A sprayer's 30 L polyethylene tank drops in between two side beams. I need the stop that keeps it from sliding fore and aft; each aircraft has four, so 4,000 a year.

Take the middle between two M4 threads in the beam's flat inner face as datum. The threads are 34 mm apart, one above the other, and the face is 60 mm high. At the rear pair of stops the tank's wall is square to the beam and passes 9 mm from the line of the threads; below the datum it slopes away. Its corner is rounded, so the wall is flat only from about 17 mm off the beam. At the front pair the corner is cut at 45° and passes the point 15 mm off the beam and 9 mm from that line.

At 3 g each stop takes 500 N along the beam. The tank is lifted out often, and pesticide runs over everything.

The tank has to slide past this stop without being scraped, and the stop has to serve at four places. A plain block that is the same on both sides serves at all four, with no left or right. Sharp edges would scrape the tank, and at the front pair its 45° corner would meet only such an edge, with 500 N x 1.41 = 707 N. So every edge that doesn't lie on the beam has a 1 mm chamfer, which meets that corner with a face 1.4 mm wide; at the front this adds 1 mm of play along the beam, and makes it 2.5 mm.

I saw it from 15 mm square acetal bar, 50 mm long, and have the chamfers cut when the holes are drilled. Acetal is slippery, takes up little water and needs no tool. Half the width is 7.5 mm, which leaves about 1.5 mm to the tank's wall for dropping it in. The block's side ends at its chamfer, 14 mm off the beam, and there the tank's rounded corner has fallen back only about 0.3 mm from the flat wall.

Two M4 screws go through on the 34 mm pitch. Their heads are countersunk, so that nothing stands out toward the tank. The load tips the block over its edge: 500 N x 14 mm / 7.5 mm is 933 N. At the rear most of it falls on the upper screw, and is still light for an M4.

The part in FreeCAD (millimetres):

```python
"""Tank guide. Four of them, inside the side beams, keep the tank from sliding fore and aft."""

import FreeCAD as App
import Part
from FreeCAD import Vector

BOLT_Z = 17
GUIDE, GUIDE_EDGE = (15, 15, 50), 1  # the chamfer spares the tank, and lies flat on its 45° corner at the front
CLEAR = {3: 3.4, 4: 4.5, 5: 5.5, 6: 6.6, 8: 8.5}
X = Vector(1, 0, 0)


def hole(at, along, d, depth, sink):
    drill = Part.makeCylinder(d / 2, depth, at, along)
    mouth = Part.makeCone(sink / 2, d / 2, (sink - d) / 2, at, along)
    return [drill, mouth]


def tank_guide_holes():
    holes = []
    for z in (BOLT_Z, -BOLT_Z):
        holes += hole(Vector(GUIDE[0], 0, z), -X, CLEAR[4], GUIDE[0] + 1, sink=9.4)
    return holes


guide = Part.makeBox(*GUIDE, Vector(0, -GUIDE[1] / 2, -GUIDE[2] / 2))
edges = [e for e in guide.Edges if e.CenterOfMass.x > 1]  # all but the four edges on the beam
guide = guide.makeChamfer(GUIDE_EDGE, edges)
for tool in tank_guide_holes():
    guide = guide.cut(tool)

result = guide
Part.show(result)
```
